This spring-loaded wall holds the far side of a 2.5-inch drive in a plastic adapter by its M3 holes, and must lock once the adapter is inside its carrier. In mm forward from the drive's connector end, outward from its far face and up from the carrier's underside, the holes are at 14 and 90.6, 23.1 up; the adapter's flexible plate has a seat 8.0 up, 88.8 wide about 53.3 forward and 5.5 deep from the face, with two bridges 0.5 above it, their channels 15.7 wide at 36.15 and 70.45 and 7.3 deep from the face, each with a nib 3 wide from 2.1 to 3.3 inside the face; the carrier's side is 1.2 outward from 6.7 to 99.8, with two light pipes along it, 7.55 and 16.05 up, that come to 0.45 from the face, a clip round them at 59 to 61, from 5.75 to 17.85 up, that comes to 0.5, and pockets 1.65 deep from the face at 9.9 to 12.9, open from 16.5 to 21.3 up, and at 96.2 to 99.2, open from 18.3 to 22.0 up; and a stud with a 5.6 collar passes at 28.5, 19.75 up. A finger pulls it open with about 5 N, and 200,000 are needed a year.

Only 0.45 mm is free between the drive and the carrier's light pipes, so the wall is 0.4 mm stainless 304 sheet, made in a progressive die. It clears the pipes by 0.05 mm.

Two tabs, 2.2 mm wide, are bent out of the wall and reach 2 mm into the drive's holes. One lies flat and the other stands upright. Bend radii equal the sheet's thickness, and reliefs free the tabs.

The foot is bent inward, 88.4 mm wide. Two tongues, 15.3 mm wide, slide under the bridges, and eyes of 3.4 × 1.4 mm snap over the nibs. The spring action comes from the adapter's plate, so the wall itself can stay plain. Its upper edge runs up to the drive's base, where a finger can pull it.

The ends curl outward by 1.6 mm into the carrier's pockets, 0.05 mm short of their floors. Inside the carrier the wall therefore cannot move back, and the tabs stay in the drive. A 6.6 mm hole clears the stud's collar.

The part in FreeCAD (millimetres):

```python
"""Retainer.

x = 0 is the drive's connector end, and forward is -x; y = 0 is the drive's far face, and outward is +y; z = 0 is the carrier's underside.
SINK_Y, SILL_Y, FOOT_Y and NIB_Y count from the carrier's middle instead.
In the comments the tray is the carrier, the far rail its side, the filler the adapter, the peg the stud, and the pins are the tabs.
"""

import math

import FreeCAD as App
import Part
from FreeCAD import Vector


def about(middle, size):
    return middle - size / 2, middle + size / 2


PLAY = 0.2  # a side, between mouldings that move
DRIVE_W, HEIGHT = 101.6, 26.1
HALF = HEIGHT / 2
PEG_X, PEG_Z = (-130.1, -28.5), HALF - 6.35  # z from the tray's middle plane
PIN_X, PIN_Z = (-90.6, -14), HEIGHT - 3
PIN_L = 2
NEST_FAR = DRIVE_W / 2  # the drive's far face, from the carrier's middle
SINK_Y = 52.45  # floor of the far rail's pockets, in which the retainer's curls lie
SKIN = 1.5
FLOOR_Z = 9.5
FLOOR_X = -53.3
RIM_Z = FLOOR_Z - SKIN
SILL_Y = 43.5
FOOT_Y = 45.3
FOOT_W = 88.4
BRIDGE_X = (8, 26.3)
BRIDGE_SIDE = 1.3
SHEET, BEND_R = 0.4, 0.4
WING_W, WING_Z, EAR_Z, TOP_X = 91, (17.6, 15.6), 24.2, (-87.7, -15.6)
TAB_W, TAB_LEG, TAB_R, RELIEF, NOTCH_Z = 2.2, PIN_L - BEND_R, 0.8, 1.4, 21.6
CURL_X, CURL_Z, HEM_LEG = (-97.6, -10.4), ((18.8, 21.6), (17.2, 20.8)), 1.2
SIGHT_X, SIGHT_Z, CLEAR_D = (-52.7, -49.6), (16.4, 22.6), 6.6
TONGUE_W = BRIDGE_X[1] - BRIDGE_X[0] - 2 * BRIDGE_SIDE - 2 * PLAY
TONGUE_X = [FLOOR_X + side * sum(BRIDGE_X) / 2 for side in (-1, 1)]
NIB_W, NIB_Y = 3, (47.5, 48.7)  # under each bridge, and the eye for it in the foot
EYE_W, EYE_Y = NIB_W + 2 * PLAY, (NIB_Y[0] - 0.1 - NEST_FAR, NIB_Y[1] + 0.1 - NEST_FAR)


def outline(place, *corners):
    """A polygon face, its corners set in space by place; a square corner (u, v, r) is rounded."""
    points = [place(*c[:2]) for c in corners]
    turns = []
    for i, (corner, point) in enumerate(zip(corners, points)):
        r = corner[2] if len(corner) == 3 else 0
        back = (points[i - 1] - point).normalize() * r
        on = (points[(i + 1) % len(points)] - point).normalize() * r
        turns.append((point + back, point + (back + on) * (1 - math.sqrt(0.5)), point + on))
    edges = []
    for i, (start, mid, end) in enumerate(turns):
        edges.append(Part.LineSegment(turns[i - 1][2], start).toShape())
        if len(corners[i]) == 3:
            edges.append(Part.Arc(start, mid, end).toShape())
    return Part.Face(Part.Wire(edges))


def span(place, u, v, r):
    """A rectangular face between the limits u and v, with rounded corners."""
    return outline(place, (u[0], v[0], r), (u[1], v[0], r), (u[1], v[1], r), (u[0], v[1], r))


def plan(x, y):
    """A point on the foot's underside."""
    return Vector(x, y, RIM_Z)


def flank(x, z):
    """A point on the wall's inner face."""
    return Vector(x, 0, z)


OUT_R = BEND_R + SHEET
CURL_R = (SINK_Y - NEST_FAR - 0.05) / 2  # outside: the curls reach the far rail, which so locks the pins in the drive
TAB_Z = PIN_Z + SHEET / 2 - OUT_R  # where the flat pin starts to bend
TAB_X = PIN_X[1] + SHEET / 2 - OUT_R  # and the upright one


def retainer_wall():
    """The corners of the retainer's flat wall, anticlockwise in x and z, up to where each bend starts."""
    (x0, x1), (t0, t1), (f0, f1) = about(FLOOR_X, WING_W), about(PIN_X[0], TAB_W), about(FLOOR_X, FOOT_W)
    (l0, l1), (r0, r1), (p0, p1) = *CURL_Z, about(PIN_Z, TAB_W)
    left, right, low = CURL_X[0] + CURL_R, CURL_X[1] - CURL_R, RIM_Z + OUT_R
    return [(f0, low), (f1, low), (f1, FLOOR_Z + 0.3), (x1, FLOOR_Z + 0.3, 0.4), (x1, WING_Z[1], 0.8), (right - 1, WING_Z[1], 0.5), (right - 1, r0, 0.5), (right, r0), (right, r1),
            (TOP_X[1], r1, 0.5), (TOP_X[1], p0, 0.5), (TAB_X, p0), (TAB_X, p1), (TOP_X[1], p1, 0.3), (TOP_X[1], HEIGHT, 1.2), (TOP_X[0], HEIGHT, 2),
            (TOP_X[0], NOTCH_Z, 0.6), (t1, NOTCH_Z, 0.6), (t1, TAB_Z), (t0, TAB_Z), (t0, NOTCH_Z, 0.6), (t0 - RELIEF, NOTCH_Z, 0.6), (t0 - RELIEF, EAR_Z, 1),
            (left + 0.6, EAR_Z, 1), (left + 0.6, l1, 0.3), (left, l1), (left, l0), (left + 1, l0, 0.5), (left + 1, WING_Z[0], 0.5), (x0, WING_Z[0], 0.8), (x0, FLOOR_Z + 0.3, 0.4), (f0, FLOOR_Z + 0.3)]


def retainer_foot():
    """The corners of the foot's free edge in x and y, from left to right."""
    (f0, f1), y, tip = about(FLOOR_X, FOOT_W), FOOT_Y + PLAY - NEST_FAR, SILL_Y + PLAY - NEST_FAR
    tongues = [[(a, y), (a, tip, 0.3), (b, tip, 0.3), (b, y)] for a, b in (about(x, TONGUE_W) for x in TONGUE_X)]
    return [(f0, y, 0.3), *tongues[0], *tongues[1], (f1, y, 0.3)]


def elbow(centre, out, on, wide, angle, leg, r=OUT_R):
    """A bend about centre, which starts at r along out and turns toward on, with its straight leg."""
    axis = out.cross(on)

    def at(radius, degrees, ahead=0):
        a = math.radians(degrees)
        u = radius * math.cos(a) - ahead * math.sin(a)
        v = radius * math.sin(a) + ahead * math.cos(a)
        return centre + out * u + on * v - axis * (wide / 2)

    inner = r - SHEET
    section = Part.Wire([
        Part.Arc(at(r, 0), at(r, angle / 2), at(r, angle)).toShape(),
        Part.LineSegment(at(r, angle), at(r, angle, leg)).toShape(),
        Part.LineSegment(at(r, angle, leg), at(inner, angle, leg)).toShape(),
        Part.LineSegment(at(inner, angle, leg), at(inner, angle)).toShape(),
        Part.Arc(at(inner, angle), at(inner, angle / 2), at(inner, 0)).toShape(),
        Part.LineSegment(at(inner, 0), at(r, 0)).toShape(),
    ])
    return Part.Face(section).extrude(axis * wide)


through = Vector(0, SHEET, 0)
retainer = outline(flank, *retainer_wall()).extrude(through)
retainer = retainer.cut(span(flank, SIGHT_X, SIGHT_Z, 0.3).extrude(through))
# the far rail's peg passes through
retainer = retainer.cut(Part.makeCylinder(CLEAR_D / 2, SHEET, flank(PEG_X[1], HALF + PEG_Z), Vector(0, 1, 0)))

# Bends: centre, the way to the wall, the way on, width, angle, leg, radius
(f0, f1), (left, right) = about(FLOOR_X, FOOT_W), CURL_Z
bends = [
    elbow(Vector(FLOOR_X, -BEND_R, RIM_Z + OUT_R), Vector(0, 1, 0), Vector(0, 0, -1), FOOT_W, 90, 0.5),
    elbow(Vector(PIN_X[0], -BEND_R, TAB_Z), Vector(0, 1, 0), Vector(0, 0, 1), TAB_W, 90, TAB_LEG),
    elbow(Vector(TAB_X, -BEND_R, PIN_Z), Vector(0, 1, 0), Vector(1, 0, 0), TAB_W, 90, TAB_LEG),
    elbow(Vector(CURL_X[0] + CURL_R, CURL_R, sum(left) / 2), Vector(0, -1, 0), Vector(-1, 0, 0), left[1] - left[0], 90, CURL_R, CURL_R),
    elbow(Vector(CURL_X[1] - CURL_R, CURL_R, sum(right) / 2), Vector(0, -1, 0), Vector(1, 0, 0), right[1] - right[0], 180, HEM_LEG, CURL_R),
]
retainer = retainer.multiFuse(bends).removeSplitter()
nose = [
    e for e in retainer.Edges
    if e.BoundBox.YMax < -PIN_L + 0.01 and e.BoundBox.XMin > FLOOR_X and e.BoundBox.ZLength < 0.01
]
retainer = retainer.makeFillet(TAB_R, nose)  # the upright pin's nose

# Foot, with the eyes that the filler's nibs snap into
up = Vector(0, 0, SHEET)
foot = outline(plan, (f0, -BEND_R - 0.5), *retainer_foot(), (f1, -BEND_R - 0.5)).extrude(up)
for x in TONGUE_X:
    foot = foot.cut(span(plan, about(x, EYE_W), EYE_Y, 0.3).extrude(up))

result = retainer.fuse(foot).removeSplitter()
Part.show(result)
```
